A fan of about 1.1 kg hangs on an upright steel bulkhead, 1 mm thick, inside an outdoor cooling unit. The sheet is too limp beside the fan bracket's left foot and needs a stiffener there.

Datum, in mm: x from the unit's middle, y = 0 on the bulkhead's front face with -y toward the fan, z from the unit's underside.

- The face is flat from z 23.5 to 260.
- The bracket's foot ends at x -37 and spans z 101 to 165.
- A drain hose with nut and clip stands in front of the face and reaches x -41.5 on its right side. Behind it, 9 mm is free.
- The fan turns at 41.7 Hz and a compressor nearby at 47.5 Hz; the panel must not resonate with either.
- Moist outdoor air, -40 to 55 °C.
- Quantity: 2,000 a year.

A sheet 1 mm thick bends easily because it has no depth, so the stiffener has to add depth within a narrow strip. An angle folded from 1 mm galvanised steel does this with one bend. It is spot welded to the bulkhead and coated with it.

The standing leg is 17 deep and the foot 15 wide. Together they have a second moment of about 900 mm⁴. The 15 mm strip of sheet under the foot has 15 x 1³ / 12 = 1.25 mm⁴.

The heel lies at x -39, 2 mm from the bracket's foot, close to where the load enters. The leg's other face, at x -40, passes the drain nut by about 1.5 mm, and the foot runs behind the hose.

At 228 long the rib covers nearly the whole flat height and stops at least 4 mm short of the bulkhead's own bends. The panel's frequency is still to be tested.

The part in build123d (millimetres):

```python
"""Bulkhead rib."""

from build123d import *

T = 1  # panels; every inside bend radius is one thickness
RIB_Z = (28, 256)
RIB_DEPTH = 17
RIB_FOOT = 15


def fold(plane, points, length, t=T):
    """A strip folded along these corners of one of its faces, with the metal on the left, length wide about the plane."""
    path = [Vector(*p) for p in points]
    ways = [(b - a).normalized() for a, b in zip(path, path[1:])]
    lefts = [Vector(-way.Y, way.X) for way in ways]
    other = [p + (a + b) * (t / (1 + a.dot(b))) for p, a, b in zip(path, lefts[:1] + lefts, lefts + lefts[-1:])]
    with BuildSketch(plane, mode=Mode.PRIVATE) as section:
        Polygon(*path, *other[::-1], align=None)
        for k in range(1, len(path) - 1):
            inside, outside = (other[k], path[k]) if ways[k - 1].cross(ways[k]).Z > 0 else (path[k], other[k])
            fillet(section.vertices().sort_by_distance(inside)[0], t)
            fillet(section.vertices().sort_by_distance(outside)[0], 2 * t)
    extrude(section.sketch, amount=length / 2, both=True)


with BuildPart() as rib:  # the origin is the middle of its heel
    fold(Plane.XY, [(0, -RIB_DEPTH), (0, 0), (-RIB_FOOT, 0)], RIB_Z[1] - RIB_Z[0])

result = rib.part
```
